Countersunk M3 screws (90°, head 6.72 mm) hold down the lid and the antenna mount of a small drone, and each needs a seat that spreads about 500 N of clamp on 2.5 mm laminate or printed nylon. The holes below are 3.2 to 3.4 mm; the worst-placed ones have their centres 3 mm from one edge of the laminate and 3.5 mm from another. The seats are in plain view, and 800 are used a year.

Sinking the head into the laminate itself would take 1.76 of its 2.5 mm, so the cone belongs in a separate seat. I turn it from 6061 bar and anodise it red, as it shows.

It is 8 in diameter and 2.5 high. The cone for the 6.72 head leaves 0.74 of straight 3.2 bore beneath it and a narrow land of about 0.3 round the top. The head ends flush.

At the worst holes the washer overhangs the plate's edge by 1 mm and still bears on about 32 mm²: 500 / 32 = 16 MPa. A bare button head, 5.7 across, would have 17.5 mm² and press with 29 MPa. Edges are broken by 0.3.

The model, in CadQuery:

```python
"""Cup washer."""

import cadquery as cq

EDGE_BREAK = 0.3
M3_CLEAR = 3.2
CUP_D, CUP_H = 8, 2.5
CSK_D = 6.72

result = (
    cq.Workplane("XY")
    .circle(CUP_D / 2)
    .extrude(CUP_H)
    .edges("%CIRCLE")
    .chamfer(EDGE_BREAK)
    .faces(">Z")
    .workplane(origin=(0, 0, CUP_H))
    .cskHole(M3_CLEAR, CSK_D, 90)
)
```
